A small air manifold must stay on the back of a glove's wrist while its hoses tug at it; this part ties it down. Datum: middle of the manifold's outer face, x toward the thumb, z away from the hand, sizes in mm.

- Manifold face: 56 wide with edges rounded to 3. Along the forearm, 9.5 of it are flat, between a weld seam and a rounded end with hose barbs.
- Thumb side: the glove's back can be sewn up to x = 38, z = −26.
- Other side: the wrist flap can be sewn from its edge, at x = −26, z = −23, on to z = −30.
- A hose may pull the manifold along the forearm with 50 N, 14 from the middle on the flap's side.
- It lies between the glove and the table, so it must add little thickness.
- 30,000 are needed a year.

A strip of 1 mm fabric does this with almost no thickness. It is cut by laser and set over a warm form, so it already has its bends when it reaches the sewing machine.

The flat on the manifold is 9.5 mm long, so the band is 8 mm wide and clears both the weld seam and the rounded end. It lies flat over 50 mm and turns round each edge on the manifold's own 3 mm radius.

On the thumb's side it bends by 67.5° and runs straight for 26 mm to the glove's back. On the other side it drops square for 5 mm, turns in by 5° more, and runs 14 mm to the flap's edge. The flap leans out by 6° there, so the band turns out by 11° and lies on it for the last 7 mm.

Stitches alone would let the manifold slide out lengthwise. The flat is therefore also glued down: 50 N over 8 × 50 mm is 0.13 MPa. The hose's lever of 14 mm adds 0.20 MPa at the flap's end of the flat. A polyurethane glue, good for 1 MPa or more, holds these 0.33 MPa.

The seam on the flap sets the length of that lap. The hose pulls nearer to it than to the other, so it takes 50 × (38 + 14) / (38 + 26) = 41 N. With a lap of little more than 2 mm the stitches would lie so near an edge that they tear out; 7 mm leaves room for a box of stitches.

CAD program (CadQuery, mm):

```python
"""Manifold band. Its origin lies on the manifold's outer face, 5 from the middle toward the fingers (+y)."""

import math
import cadquery as cq

WEBBING = 1
BAND_W, BAND_LEGS = 8, {1: [(67.5, 26)], -1: [(90, 5), (5, 14), (-11, 7)]}  # the band over the manifold; its last bend turns out, to lie on the flap
MANIFOLD_W = 56
MANIFOLD_ROUND = 3


def leg(wide, half, radius, bends):
    """Half a tape, from the middle out along +x and down. bends: (angle, length of the flat after it); a positive angle turns down."""
    x, z, turn = half, 0, 0
    stations = [(0, 0, 0), (half, 0, 0)]  # along the underside: x, z, slope in radians
    for angle, long in bends:
        r = radius if angle > 0 else -(radius + WEBBING)
        for part in (0.5, 1):  # the middle and the end of the bend
            t = turn + math.radians(angle) * part
            stations.append((x + r * (math.sin(t) - math.sin(turn)), z + r * (math.cos(t) - math.cos(turn)), t))
        x, z, turn = stations[-1]
        x, z = x + long * math.cos(turn), z - long * math.sin(turn)
        stations.append((x, z, turn))

    under = [(x, z) for x, z, t in stations]
    over = [(x + WEBBING * math.sin(t), z + WEBBING * math.cos(t)) for x, z, t in stations]
    starts = range(2, len(stations), 3)

    profile = cq.Workplane("XZ").moveTo(*under[0]).lineTo(*under[1])
    for i in starts:
        profile = profile.threePointArc(under[i], under[i + 1]).lineTo(*under[i + 2])
    profile = profile.lineTo(*over[-1])
    for i in reversed(starts):
        profile = profile.lineTo(*over[i + 1]).threePointArc(over[i], over[i - 1])
    return profile.lineTo(*over[0]).close().extrude(wide / 2, both=True)


def saddle(wide, half, radius, legs):
    """A tape that lies over something and comes down on both sides of it."""
    return leg(wide, half, radius, legs[1]).union(leg(wide, half, radius, legs[-1]).mirror("YZ"))


result = saddle(BAND_W, MANIFOLD_W / 2 - MANIFOLD_ROUND, MANIFOLD_ROUND, BAND_LEGS)
```
